Please design the toothed wheel that drives a rubber track. Two go on each machine, 600 a year.

Datum is the wheel's axis and the track's mid-plane. The track has a 60 mm pitch, measured on its cords, which lie 8.5 outside its inner face. One turn must move it 600 mm. Its drive windows are 28 wide and 38 long, and pairs of guides leave 30 clear between them. The wheel is carried on a steel hub, 56 outside and 62 long, whose inboard end is 22 from the mid-plane.

Peak torque is 408 N m, in both directions, and one tooth may have to take it alone. Grit and mud run through the teeth all day. The hub is a press fit on its shaft, so the owner needs somewhere to hook a puller.

Grit will end this part's life, not strength. At peak, one tooth takes 408 / 0.0955 = 4.3 kN. Its base is about 31 wide and 20 thick, so bending there is only some 11 MPa. I therefore spend the money on hardness: 450 HB wear plate, laser-cut, with no machining or heat treatment afterwards.

600 mm a turn at 60 pitch means ten teeth and a cord radius of 95.5. Taking off 8.5 puts the running face at radius 87. The teeth reach 105 and taper, with their tips rounded 5, to enter the windows freely. A plate of 20 leaves 4 each side in the window and 5 to the guides.

The middle is cut 56.4 to slip over the hub and be welded. This plate has to be preheated for that. Six 22 holes on a 56 radius, 60 degrees apart, are for the puller: two legs take opposite holes, and three take every other one. Five, one to every second tooth, wouldn't do: no two would be opposite and no three 120 degrees apart, so either puller would pull askew. Six still leave 34 of plate between neighbours.

CAD program (build123d, mm):

```python
"""Sprocket. Its inboard face lies on z = 0, so the track's mid-plane is at z = 10."""

from build123d import *

WELD_GAP = 0.2
SPROCKET_ROOT = 87
SPROCKET_TIP = 105
SPROCKET_T = 20
SPROCKET_TEETH = 10
SPROCKET_HUB_D = 56
SPROCKET_HOLE = 22
SPROCKET_HOLE_R = 56
SPROCKET_HOLES = 6  # for a puller with two legs or three
CUT = Mode.SUBTRACT


def outline(points, plane=Plane.XY):
    """A polygon; a corner with a third number is rounded to that radius."""
    with BuildSketch(plane) as sketch:
        Polygon(*[p[:2] for p in points], align=None)
        for p in points:
            if len(p) > 2:
                fillet(sketch.vertices().sort_by_distance((p[0], p[1], 0))[0], p[2])
    return sketch.sketch


with BuildPart() as sprocket:
    with BuildSketch():
        Circle(SPROCKET_ROOT)
        with PolarLocations(0, SPROCKET_TEETH, 0):
            add(outline([(SPROCKET_ROOT - 4, -17), (SPROCKET_TIP, -9, 5), (SPROCKET_TIP, 9, 5), (SPROCKET_ROOT - 4, 17)]))
        with PolarLocations(SPROCKET_HOLE_R, SPROCKET_HOLES):
            Circle(SPROCKET_HOLE / 2, mode=CUT)
        Circle(SPROCKET_HUB_D / 2 + WELD_GAP, mode=CUT)
    extrude(amount=SPROCKET_T)

result = sprocket.part
```
